An outdoor instrument has two earth terminals, one outside and one inside. In each, this piece presses a bare copper wire of up to 4 mm² (2.3 mm thick) against a metal seat.

- Outer seat: a pad 9 mm wide, covered by a 1 mm plate of the same width.
- Inner seat: a rib 8 mm wide, with a 9 mm washer 0.8 mm thick on it.
- An M4 screw stands in the middle of each seat, with a spring washer of 7.6 mm under its head.
- The wire lies beside the screw. It must not squeeze out sideways, and the piece must not spin as the screw is tightened.
- Rain and sun, -40 to 60 °C.
- The same piece serves both places: 6,000 a year.

A flat washer would let the wire creep out and would turn with the screw. A small channel prevents both: its two legs reach down past the seat's edges.

I laser-cut it from 1 mm stainless 304, which stands the weather, and fold both legs over a mandrel with an inside radius of 1 mm. At 6,000 a year that needs no stamping die.

The inside is 11 mm wide, so 1 mm is free on each side of the 9 mm plate or washer. Between the M4 screw and a leg there are 5.5 - 2 = 3.5 mm, enough for the 2.3 mm wire. The legs reach 5 mm below the underside. With the thickest wire and the 1 mm plate beneath, they still overlap the pad by 1.7 mm.

The hole is 4.3 mm and the piece is 8 mm long, so the spring washer bears fully on it.

The part in CadQuery (millimetres):

```python
"""Earth saddle."""

import cadquery as cq

PAD_W = 9
EARTH_T = 1
EARTH_BEND = 1
EARTH_HOLE = 4.3
SADDLE_W, SADDLE_H, SADDLE_LEG = PAD_W + 2 * (EARTH_BEND + EARTH_T), 8, 6

inside = (
    cq.Workplane("XY", origin=(0, 0, EARTH_T - SADDLE_LEG))
    .box(SADDLE_W - 2 * EARTH_T, SADDLE_H, SADDLE_LEG - EARTH_T, centered=(True, True, False))
    .edges("|Y and >Z")
    .fillet(EARTH_BEND)
)

saddle = (
    cq.Workplane("XY", origin=(0, 0, EARTH_T - SADDLE_LEG))
    .box(SADDLE_W, SADDLE_H, SADDLE_LEG, centered=(True, True, False))
    .edges("|Y and >Z")
    .fillet(EARTH_BEND + EARTH_T)
    .cut(inside)
    .faces(">Z")
    .workplane(origin=(0, 0, 0))
    .hole(EARTH_HOLE)
)

result = saddle
```
